A floating bumper must trip a limit switch as soon as it is pushed, whatever the direction. This part moves with the bumper and works the switch.

In mm, from the bumper's upright inner face and the underside of the frame tube above:
- Switch: fixed to the tube, plunger pointing down, its axis 61.1 inwards. The free tip is 19.5 below the tube, 6 across, its edge rounded to 2.
- It opens after 0.8 of plunger travel and allows 8 more.
- Bumper bolts: two M6, 37 below the tube, 25 to each side of the plunger.
- Frame spar: its near side is 142.7 inwards, and it reaches from the tube's underside to 50.8 below. The part must stay clear of it.
- Trip: within 3 of level movement from any side.
- The bumper moves up to 40 any way, and the switch must stay open throughout.
- Damp, and no grease.
- 80 a year.

A push from any side calls for a shape that is the same all round, so the plunger rests in a cone. An ordinary M5 countersink does it: its 45° flank turns level movement into equal lift. The rounded tip has 1.3 mm of play and needs 0.8 mm more to open, so the switch trips after about 2.1 mm.

Past the cone the plunger rides on the flat top, 17 mm below the tube, which holds it 2.5 mm in. That flat must outlast the 40 mm stroke. It reaches 41 mm inwards from the cone and 43 mm to each side, so the plunger's middle never leaves it. Inwards there is no room for more: with the bumper pushed in 40 mm, the edge is 142.1 mm from the bumper's resting face, 0.6 mm short of the spar. That is little for a welded frame, so check this gap on the first one.

The rest is a bracket: 3.04 mm 304 sheet, laser-cut, with one bend and a 30 mm leg for the two bolts. Stainless steel keeps the sliding face clean without paint or grease.

The part in build123d (millimetres):

```python
"""Bumper cam."""

import math
from functools import cache
from build123d import *

DOWN = (0, 0, -1)
LEFT = (-1, 0, 0)
BOTH = (-1, 1)
STANDING = (Align.CENTER, Align.CENTER, Align.MIN)
CLEAR = {3: 3.4, 4: 4.5, 5: 5.5, 6: 6.6, 8: 9, 10: 11}  # clearance holes for metric screws
FOIL = 1.52
SKIN = 1.9
SHEET = 3.04
PLATE = 4.76
STOUT = 6.35
THICK = 9.53
LEAF_T = 0.61  # spring strip
BEND = {LEAF_T: 2.5, FOIL: 1.6, SKIN: 2, SHEET: 4, PLATE: 7.5, STOUT: 8, THICK: 12}  # inside radius of a bend, by thickness
WIDTH = 972
SWITCH_X = 423
CAM_HALF = 43
CAM_IN = 41
CAM_DROP = 30
CAM_SCREW = (25, 20)


def rods(points, way, d, length, mode=Mode.ADD):
    with Locations(*[Plane(p, z_dir=way) for p in points]):
        Cylinder(d / 2, length, align=STANDING, mode=mode)


def holes(points, way, d, depth):
    rods(points, way, d, depth, Mode.SUBTRACT)


def countersunk(points, way, m, depth):
    """Holes for ISO 10642 heads."""
    holes(points, way, CLEAR[m], depth)
    with Locations(*[Plane(p, z_dir=way) for p in points]):
        Cone(1.12 * m, CLEAR[m] / 2, 1.12 * m - CLEAR[m] / 2, align=STANDING, mode=Mode.SUBTRACT)


def outline(plane, *corners):
    """A polygon; a third number rounds its corner, or chamfers it if negative."""
    points = [c[:2] for c in corners]
    clockwise = sum(a[0] * b[1] - a[1] * b[0] for a, b in zip(points, points[1:] + points[:1])) < 0
    with BuildSketch(plane) as shape:
        Polygon(*(points[::-1] if clockwise else points), align=None)
        for x, y, size in [c for c in corners if len(c) == 3]:
            corner = shape.vertices().sort_by_distance((x, y))[0]
            fillet(corner, size) if size > 0 else chamfer(corner, -size)
    return shape.sketch


def inset(line, by):
    """The line that runs so far to the left of this one."""
    points = [Vector(p) for p in line]
    lefts = [Vector(a.Y - b.Y, b.X - a.X).normalized() for a, b in zip(points, points[1:])]
    shifts = [(a + b) * (by / (1 + a.dot(b))) for a, b in zip(lefts[:1] + lefts, lefts + lefts[-1:])]
    return [(p.X + s.X, p.Y + s.Y) for p, s in zip(points, shifts)]


def turns(line):
    ways = [Vector(b) - Vector(a) for a, b in zip(line, line[1:])]
    return [math.degrees(math.atan2(a.cross(b).Z, a.dot(b))) for a, b in zip(ways, ways[1:])]


def folded(plane, line, t):
    """Section of a bent sheet that lies to the left of line."""
    r, inner = BEND[t], inset(line, t)
    near = [(*p, r + t * (a > 0)) for p, a in zip(line[1:], turns(line))]
    far = [(*p, r + t * (a < 0)) for p, a in zip(inner[1:], turns(line))]
    return outline(plane, line[0], *near, line[-1], inner[-1], *far[::-1], inner[0])


WING_X = WIDTH / 2 - SKIN


@cache
def make_bumper_cam():
    """Its flat keeps the plunger pressed through the whole stroke.

    x = 0 is the bumper's inner face, and inwards is -x; z = 0 is the flat top, 17 below the frame tube.
    """
    cone = SWITCH_X - WING_X
    with BuildPart() as cam:
        extrude(folded(Plane.XZ, [(0, -CAM_DROP), (0, 0), (cone - CAM_IN, 0)], SHEET), CAM_HALF, both=True)
        countersunk([(cone, 0, 0)], DOWN, 5, SHEET)
        holes([(0, s * CAM_SCREW[0], -CAM_SCREW[1]) for s in BOTH], LEFT, CLEAR[6], SHEET)
    return cam.part


result = make_bumper_cam()
```
